Please design the outer cover of a robot's drive wheel. It hides the wheel's screw and spokes and keeps hair out. Pets will claw at it, so it should hold against a pull of 40 N, yet service must get it off without marking its face: a pin can push from behind through a 2.5 hole in the wheel, 33 from the axis.

Datum: the wheel's inner face, z outward along the axis. The wheel's outer face is at z 15.2, where its bore is 75 across; the bore narrows inward with 0.7 degrees of draft. Spokes end at z 9.7. The screw's head reaches z 12.9 in the middle. The bore's wall has four windows, 8 wide, from z 3.8 to 7, at 60, 120, 240 and 300 degrees. Ribs ending at z 9.7 stand 8 and 19 degrees to each side of every window.

Nothing may stand more than 0.5 beyond the wheel's face. 10,000 a year.

The wheel already offers four windows, so the cap clips in without screws or glue. It is moulded in ABS, which bends far enough for hooks and matches a painted-looking shell without paint.

The disc is 1.5 thick and domed by 0.4. Its rim lies 0.2 inside the wheel's face, and the middle clears the screw by 1 mm. A skirt stops on the spokes at z 9.7.

Four hooks reach down to z 4.2. Their barbs stand 0.5 into the windows. Bending a hook 1.3 thick by 0.5 over 7 mm strains it by 1.5 x 1.3 x 0.5 / 49 = 2 %, which ABS stands for a few fittings; the root is rounded by 0.75. The barbs' backs slope at 45 degrees, so a firm push from behind releases them. I expect about 60 N, to be tested.

The hooks are 7.4 wide at the tip and taper by 3.5 degrees, because blades of the mould form their backs. A small flat on the rim takes the gate.

CAD program (CadQuery, mm):

```python
"""Wheel cap. It has the wheel's coordinates. Four sprung hooks hold it: about 40 N push it on, and 60 N pull it off."""

import math
import cadquery as cq

SLOPE = math.tan(math.radians(0.7))  # draft of ribs, bosses and bores
SHUT_OFF = math.tan(math.radians(3.5))  # draft of faces along which the mould's halves meet
GATE_ROOM = 0.5  # for the stub of a gate
WHEEL_W = 15.2
CAP_R, CAP_GAP, CAP_T, CAP_DOME, CAP_SKIRT, CAP_FACE = 37.5, 0.25, 1.5, 0.4, 5.5, WHEEL_W - 0.2
HOOKS, HOOK_W, HOOK_Z, HOOK_BARB, HOOK_TIP = (60, 120, 240, 300), 8, 7, 0.5, 4.2  # the cap's hooks and their angles


def slab(width, tip, end, slope=SLOPE):
    """A block across the cap's rim at +x; it has that width at height tip and is drafted toward height end."""
    near = width / 2
    far = near + slope * abs(end - tip)
    return (
        cq.Workplane("YZ", origin=(30, 0, 0))
        .polyline([(-near, tip), (near, tip), (far, end), (-far, end)])
        .close()
        .extrude(10)
    )


def hook_taper():
    """A hook of the cap widens from its tip to its root."""
    return slab(HOOK_W - 0.6, HOOK_TIP, CAP_FACE, SHUT_OFF)


def dome_middle(rim_r, rim_z):
    """The point halfway along a dome's arc, between its rim and its top on the axis."""
    angle = math.atan2(CAP_DOME, rim_r)
    x = rim_r / 2 / math.cos(angle)
    return x, rim_z + CAP_DOME - x * math.tan(angle / 2)


r, under, foot, bore = CAP_R - CAP_GAP, CAP_FACE - CAP_T, WHEEL_W - CAP_SKIRT, CAP_R - SLOPE * (WHEEL_W - HOOK_Z)
root = (r - 1.3, under)  # where skirt and hooks meet the disc
at_root = cq.selectors.NearestToPointSelector((*root, 0))

hook_section = (
    cq.Sketch()
    .polygon([
        (r - 1.3, under + 0.5),
        (r - 3.3, under + 0.1),
        root,
        (r - 1.17, HOOK_TIP),
        (r - 0.2, HOOK_TIP),
        (bore + HOOK_BARB, HOOK_Z - HOOK_BARB),
        (bore - 0.08, HOOK_Z + 0.08),
        (r, under),
        (r - 1.3, under + 0.5),
    ])
    .vertices(at_root)
    .fillet(CAP_T / 2)
)
hook = (
    cq.Workplane("XZ")
    .placeSketch(hook_section)
    .revolve(360, (0, 0, 0), (0, 1, 0))
    .intersect(hook_taper())
)

outline = (
    cq.Workplane("XY")
    .moveTo(0, CAP_FACE + CAP_DOME)
    .threePointArc(dome_middle(r - 0.4, CAP_FACE), (r - 0.4, CAP_FACE))
    .lineTo(r, CAP_FACE - 0.4)
    .lineTo(r, under)
    .lineTo(r - 0.06, foot)
    .lineTo(r - 1.2, foot)
    .lineTo(*root)
    .threePointArc(dome_middle(*root), (0, under + CAP_DOME))
    .close()
)
cap_section = cq.Sketch().face(outline.val()).vertices(at_root).fillet(CAP_T / 2)
cap = cq.Workplane("XZ").placeSketch(cap_section).revolve(360, (0, 0, 0), (0, 1, 0))

slot = slab(HOOK_W + 2.4, under, 0)
for angle in HOOKS:
    cap = cap.cut(slot.rotate((0, 0, 0), (0, 0, 1), angle))
    cap = cap.union(hook.rotate((0, 0, 0), (0, 0, 1), angle))

# a flat for the gate
cap = cap.cut(cq.Workplane("YZ", origin=(CAP_R - GATE_ROOM, 0, 0)).rect(2 * CAP_R, 2 * CAP_R).extrude(GATE_ROOM))

result = cap
```
